Each jet of an air shower comes from a swivelling nozzle, and this is the piece that swivels; 6000 are made a year. It has to pass 58 m³/h at about 23 m/s and be turned by hand to 30 degrees off straight in any direction. With the swivel's centre as datum, two plastic rings with spherical seats of 35 radius hold it, each covering the zone from 9 to 12 in front of or behind the centre, pressed together with 30 N. The surrounding wall's face is 30 in front, and filter paper begins 44 behind. It is touched, seen, and wiped with isopropanol.

The flow fixes the mouth: 0.0163 m³/s at 23 m/s needs 707 mm², a bore of 30.

The seats ask for a sphere of 35 radius that still touches both rings at full tilt. A ring's outer edge lies about 70 degrees off the axis. Less 30 of tilt, no opening may reach further than 40 degrees off the ball's own axis. The inlet's rim is at 38 and the spout's root at 39, so neither runs into a ring. Tilted, the ball reaches at most 35 back, clear of the filter paper.

The spout tapers from 22 to 18.5 in radius and ends 46 from the centre, 16 beyond the wall, where fingers can grip it. Its edge is rolled in to the bore with a 2.5 radius.

The ball is wider than both its openings, so a solid punch couldn't be withdrawn. It is spun from 0.8 mm stainless 304 over a split mandrel, annealed between stages, and polished.

The model, in OpenSCAD:

```openscad
// Nozzle ball.

$fn = 180;

THIN_T = 0.8;
BALL_R = 35;  // radius
BALL_MOUTH = 38;  // degrees off the axis of the inlet's rim
SPOUT_ROOT = 39;  // and of the spout's root: neither tilts into a ring
SPOUT_R = 18.5;
SPOUT_TIP = 46;
SPOUT_EDGE = 2.5;
JET_BORE = 30;

// Section of the ball with its spout, so far inside the outer face.
module ball_outline(inset) {
    root = BALL_R * [sin(SPOUT_ROOT), cos(SPOUT_ROOT)];
    slope = (root.x - SPOUT_R) / (SPOUT_TIP - root.y);
    foot = SPOUT_R + slope * SPOUT_TIP - inset * sqrt(1 + slope * slope);
    tip = SPOUT_TIP - inset;
    edge = SPOUT_EDGE - inset;

    offset(r = edge) offset(delta = -edge)
        polygon([[-foot, 0], [foot, 0], [foot - slope * tip, tip], [slope * tip - foot, tip]]);
    circle(r = BALL_R - inset);
}

mouth = 2 * BALL_R * [sin(BALL_MOUTH), -cos(BALL_MOUTH)];

rotate_extrude()
    intersection() {
        difference() {
            ball_outline(0);
            ball_outline(THIN_T);
        }
        polygon([
            [0, 0],
            mouth,
            [mouth.x, SPOUT_TIP + 1],
            [JET_BORE / 2, SPOUT_TIP + 1],
            [JET_BORE / 2, 0]
        ]);
    }
```
